Please design the belly plate of a racing quadcopter. It closes the electronics bay, ties the nose cage in from below, and meets the ground in a bad landing.

Coordinates start at the frame centre, y toward the tail. Eight posts stand on the plate, with M3 screws from below at (±13.5, −76.5), (±18.5, −30.5), (±15.25, 28.5) and (±10, 78). The cage's walls are 2 mm thick and up to 32.5 mm apart over their outer faces. Their feet pass down through the plate from y −70.5 to −53, and the tilting camera between them needs room back to y −50. Behind, each wall has a tenon 5 mm long and 1.9 mm deep at x ±15, y −42.5.

Boards hang above, centred on y 0 and y 52.5, and want air. The front board screws, M3, point down at (±15.25, ±15.25). Mass counts. We build 2,000 craft a year.

Eight posts support this plate along its whole length, so it can be light: phenolic laminate, drilled and routed. At 2 mm thick it just hides the 1.9 mm tenons.

One window, 32.6 mm wide and ending at y −49.5, serves both the feet and the camera. Two mortises behind it, 5.1 × 2.2 mm, locate the cage fore and aft. Their corners are routed out into small ears, so the tenons' square ends bear flat.

The nose runs forward into a blunt point ahead of the front posts and acts as a bumper. The outline is about 45 mm at its widest and narrows to the tail posts. A 22 × 39 mm window under each board stack lets air in and saves mass, as do two hexagons behind the camera. Clearance holes under the front board screws let longer ones through.

CAD program (build123d, mm):

```python
"""Bottom plate. Drawn with its outer face up."""

from math import cos, radians, sin
from build123d import *

PLATE_T = 2
PLAY = 0.05  # between two routed edges
SHEET_PLAY = 0.15  # beside a sheet's face
PINCH = 0.1  # the cage's walls may stand this much further apart than the camera is wide
KEY_W = PLATE_T + SHEET_PLAY + PLAY  # a slot or jaw that takes a plate
INSIDE_R = 1  # routed inside corner, where no other radius is given
RELIEF_D, RELIEF_IN, RELIEF_LEAN = 1.2, 0.55, 30  # drilled in inside corners that take a square edge: how far from the corner, degrees off one side
LEAD_IN = 0.3
M3_CLEAR = 3.2
STACK = 30.5  # standard 30.5 x 30.5 M3 board pattern
BLEND_R = 3
HEX_AF = 7
NOSE_POST, FRONT_POST = (13.5, -76.5), (18.5, -30.5)
REAR_POST, TAIL_POST = (STACK / 2, 28.5), (10, 78)
BUMPER_TIP, BUMPER_FLANK, BUMPER_CORNER = (0, -91), (7, -84.5), (18.5, -80.5)
BUMPER_R, BUMPER_BLEND_R = 5, 14
FLOOR_NECK, FLOOR_SHOULDER = (20.5, -35.5), (22.5, -30.5)
FLOOR_HIP = (17.5, 68)
FLOOR_END, FLOOR_R = (11, 84.5), 6
FLOOR_WINDOW_TO = -49.5
VENTS, VENT_SIZE, VENT_R = (7.5, 51.5), (22, 39), 6  # a window under each stack
FLOOR_HEXAGONS = (-33, -22)
CAMERA_W = 28  # standard 28 mm FPV camera: a case 26 high that reaches up to 9 behind its pivot tilts from 25 to 55 degrees
OPENING_X = (CAMERA_W + PINCH) / 2 + KEY_W + PLAY  # half the width of the window that the cage passes, with its walls' sheet at its thickest
CAGE_FRONT = -70.5
TENON_Y = -42.5
TENON_L = 5
EAR_R = 0.8  # routed reliefs beside tenon and mortise, which leave their ends whole


def polar(start, length, angle):
    return (start[0] + length * cos(radians(angle)), start[1] + length * sin(radians(angle)))


def both_sides(*points):
    return [(side * x, y) for x, y in points for side in (-1, 1)]


def square(pitch, y=0):
    return both_sides((pitch / 2, y - pitch / 2), (pitch / 2, y + pitch / 2))


def symmetric(half):
    """A closed outline from its right half, given from nose to tail."""
    return [*half, *[(-x, y) for x, y in reversed(half)]]


def round_off(sketch, corners, radius):
    """Fillets the sketch's corner nearest to each point."""
    fillet([sketch.vertices().sort_by_distance((*at, 0))[0] for at in corners], radius)


def relief(corner, *sides):
    """The relief of a square inside corner: sides are the directions of its two edges, the one that can spare more length first."""
    return polar(corner, RELIEF_IN, sides[0] + RELIEF_LEAN * sin(radians(sides[1] - sides[0])))


INNER_SCREWS = square(STACK)
SHORT_POSTS = both_sides(NOSE_POST, FRONT_POST)
LONG_POSTS = both_sides(REAR_POST, TAIL_POST)
BOTTOM_SCREWS = SHORT_POSTS + LONG_POSTS
MORTISE, MORTISE_L = ((CAMERA_W + PINCH + KEY_W) / 2, TENON_Y), TENON_L + 2 * PLAY
BOTTOM_RELIEFS = both_sides(relief((OPENING_X, CAGE_FRONT - PLAY), 180, 90))


def cut_hexagons(places):
    with BuildSketch(*[Location(at) for at in places], mode=Mode.PRIVATE) as hexagons:
        RegularPolygon(HEX_AF / 2, 6, major_radius=False, rotation=30)
        fillet(hexagons.vertices(), INSIDE_R)
    add(hexagons.sketch, mode=Mode.SUBTRACT)


def drill(places, d, z=PLATE_T):
    with Locations(*[(x, y, z) for x, y in places]):
        Hole(d / 2)


def screw_holes(places, z=PLATE_T, turn=(0, 0, 0)):
    """M3 clearance holes with a lead-in on the face that the screws come from."""
    with Locations(*[Location((x, y, z), turn) for x, y in places]):
        CounterSinkHole(M3_CLEAR / 2, M3_CLEAR / 2 + LEAD_IN, counter_sink_angle=90)


flank = [FLOOR_NECK, FLOOR_SHOULDER, FLOOR_HIP]
with BuildPart() as plate:
    with BuildSketch() as plan:
        Polygon(BUMPER_TIP, *symmetric([BUMPER_FLANK, BUMPER_CORNER, *flank, FLOOR_END]), align=None)
        round_off(plan, [BUMPER_TIP, *both_sides(BUMPER_CORNER)], BUMPER_R)
        round_off(plan, both_sides(BUMPER_FLANK), BUMPER_BLEND_R)
        round_off(plan, both_sides(*flank), FLOOR_R)
        round_off(plan, both_sides(FLOOR_END), BLEND_R)
        # Window for the camera and the cage's feet
        Polygon(*symmetric([(OPENING_X, CAGE_FRONT - PLAY), (OPENING_X, FLOOR_WINDOW_TO)]), align=None, mode=Mode.SUBTRACT)
        round_off(plan, both_sides((OPENING_X, FLOOR_WINDOW_TO)), INSIDE_R)
        with Locations(*both_sides(MORTISE)):
            Rectangle(KEY_W, MORTISE_L, mode=Mode.SUBTRACT)
            with GridLocations(KEY_W, MORTISE_L - 2 * EAR_R, 2, 2):
                Circle(EAR_R, mode=Mode.SUBTRACT)
        with Locations(*[(0, y) for y in VENTS]):
            RectangleRounded(*VENT_SIZE, VENT_R, mode=Mode.SUBTRACT)
        cut_hexagons([(0, y) for y in FLOOR_HEXAGONS])
    extrude(amount=PLATE_T)
    screw_holes(BOTTOM_SCREWS)
    drill(INNER_SCREWS, M3_CLEAR)
    drill(BOTTOM_RELIEFS, RELIEF_D)

result = plate.part
```
